When the rescue parachute of a small aircraft opens, it pulls with 35 kN on a bolt between two upright cheeks in the hub, and this part leads half of that pull sideways to a bolt that holds the hub to the cabin. It stands between two 8 mm horizontal plates, 152.5 mm apart. From the hub's axis, the cheek's outer face is 36.8 mm to the side, and the M12 hub bolt is 90 mm aft and 130 mm to the side; a socket reaches its nut from above through a 40 mm hole. The plates' slanting edge lies 179 mm to the side at 90 mm aft, and 144 mm at 150 mm aft. One goes on each side, making 100 a year.

This is a shear panel: 17.5 kN enters along the cheek and leaves near the hub bolt, 93 mm further out. A flat plate joined on three edges does that with least metal, so the web itself is a laser-cut rectangle of 6061-T6, which welds well. Ageing afterwards wins back only part of the strength that the heat takes, so beside the welds I count on a yield of 115 MPa.

At 3 mm thick and 152.5 mm high, the mean shear stress is 17,500 / 457 = 38 MPa. The two horizontal plates act as flanges and take most of the bending. They have to: alone, the web would see about 140 MPa at the cheek's weld. With a 25 mm strip of each plate at work it sees 36 MPa, or 75 MPa together with the shear.

It is 115.2 mm wide, from the cheek to 152 mm off the axis. That carries it 22 mm past the bolt and leaves 8 mm of plate outside it for the weld. I stand it 122 mm aft, not on the bolt's own line, because the socket needs the space up to 110 mm.

That leaves the pull 32 mm off the bolt, and something has to bridge the gap: 17,500 × 32 = 560,000 N mm. The lower plate can't do it alone. Even if all 142 mm from cheek to edge help, 8 mm of plate would see 560,000 × 6 / (142 × 8²) = 370 MPa, and 6061-T6 yields at 240 MPa. So the web has a 20 mm pad of 6061-T6 at its foot, under the nut, welded all round to the web and the lower plate. It reaches 80 mm forward from the web, is 90 mm wide, ends flush with the web's outer end and has a 13.5 mm hole for the bolt. The pad alone sees 560,000 × 6 / (76.5 × 20²) = 110 MPa, which holds even beside the welds. I don't count on the plate below it, because in 32 mm the welds along the pad's sides can't make the two bend as one. The pad makes the two sides mirror images, but both are welded from the same cut pieces, with the pad turned over.

The pad's front end bears down on the roof, which raises the bolt's load to about 29 kN, and the nut sits 20 mm higher. I have asked the hub bolts' designer for an M12 x 130 of class 8.8 here, in place of the 110 mm bolt; it takes that load.

The part in build123d (millimetres):

```python
"""Hub web with its pad, for the +y side; the other side takes the mirror image. y runs from the hub's axis and z from the ground; x = 0 is the middle of the sheet, which stands 122 mm aft of that axis."""

from build123d import *

SKIN = 1.5
ROOF_Z = 1932
HUB_Z = ROOF_Z + SKIN
HUB_TOP = 2102
HUB_T = 8
WEB_Y = 152
WEB_T = 3
WEB_X = 122
HUB_BOLT = (90, 130)
BOLT_HOLE = 13.5
PAD = (80, 90, 20)  # forward from the web, along it, and thick: it carries the pull to the bolt
SPAR = (60, 100, 5)
CHEEK_T = 6
SHIM = (145, 84, 0.8)
CHEEK_Y = SPAR[0] / 2 + SHIM[2] + CHEEK_T


def span(x0, x1, y0, y1, mode=Mode.ADD):
    with Locations(((x0 + x1) / 2, (y0 + y1) / 2)):
        Rectangle(abs(x1 - x0), abs(y1 - y0), mode=mode)


with BuildPart() as web:
    with BuildSketch(Plane.YZ):
        span(CHEEK_Y, WEB_Y, HUB_Z + HUB_T, HUB_TOP - HUB_T)
    extrude(amount=WEB_T / 2, both=True)
    with BuildSketch(Plane.XY.offset(HUB_Z + HUB_T)):  # the pad under the nut
        span(-WEB_T / 2 - PAD[0], 0, WEB_Y - PAD[1], WEB_Y)
        with Locations((HUB_BOLT[0] - WEB_X, HUB_BOLT[1])):
            Circle(BOLT_HOLE / 2, mode=Mode.SUBTRACT)
    extrude(amount=PAD[2])

result = web.part
```
